A generator set's power sockets sit in an upright recess in its side wall. The recess has a folded back and two sides, and needs a floor and a ceiling.

- The sides are 160 mm apart inside. The back is 101.5 mm behind the front frame's seat, measured level.
- The inside bends between back and sides have a radius of 1.5 mm.
- Floor and ceiling both fall 5° outward, and the back is tall enough for that.
- Rain blows in. None may reach the wiring behind, so the joint must be tight all round.
- The neighbouring sheet is 1.52 mm mild steel, and all of it is painted together.
- Floor and ceiling should be one and the same piece.
- 800 a year.

Because both ends slope the same way, a single flat plate serves as floor and as ceiling. It has no folds: the slope comes from how it is set in before welding.

It is laser-cut from 1.52 mm DC01, the thickness of its neighbours, so both sides of the seam heat alike and the weld can run all round without burning through.

The plate is 160 mm wide, to fit between the sides. It is 101.8 mm deep rather than 101.5, since a sloping plate needs a little more length to reach the back. The fall over that depth is 9 mm, enough for water to run out at the front. The two rear corners are rounded by 1.52 mm to match the bends, so no gap is left there for the weld to bridge.

The model, in OpenSCAD:

```openscad
// Socket well end. x = 0 is its edge at the frame, z = 0 its underside.

$fn = 96;

LIGHT = 1.52;
GASKET_T = 1.5;
WELL_W = 160;
WELL_DEEP = 100;
WELL_FALL = 5;

y = WELL_W / 2;
deep = (WELL_DEEP + GASKET_T - LIGHT * sin(WELL_FALL)) / cos(WELL_FALL);

linear_extrude(LIGHT)
    hull() {
        translate([0, -y]) square([LIGHT, WELL_W]);
        for (side = [-1, 1])
            translate([deep - LIGHT, side * (y - LIGHT)]) circle(LIGHT);
    }
```
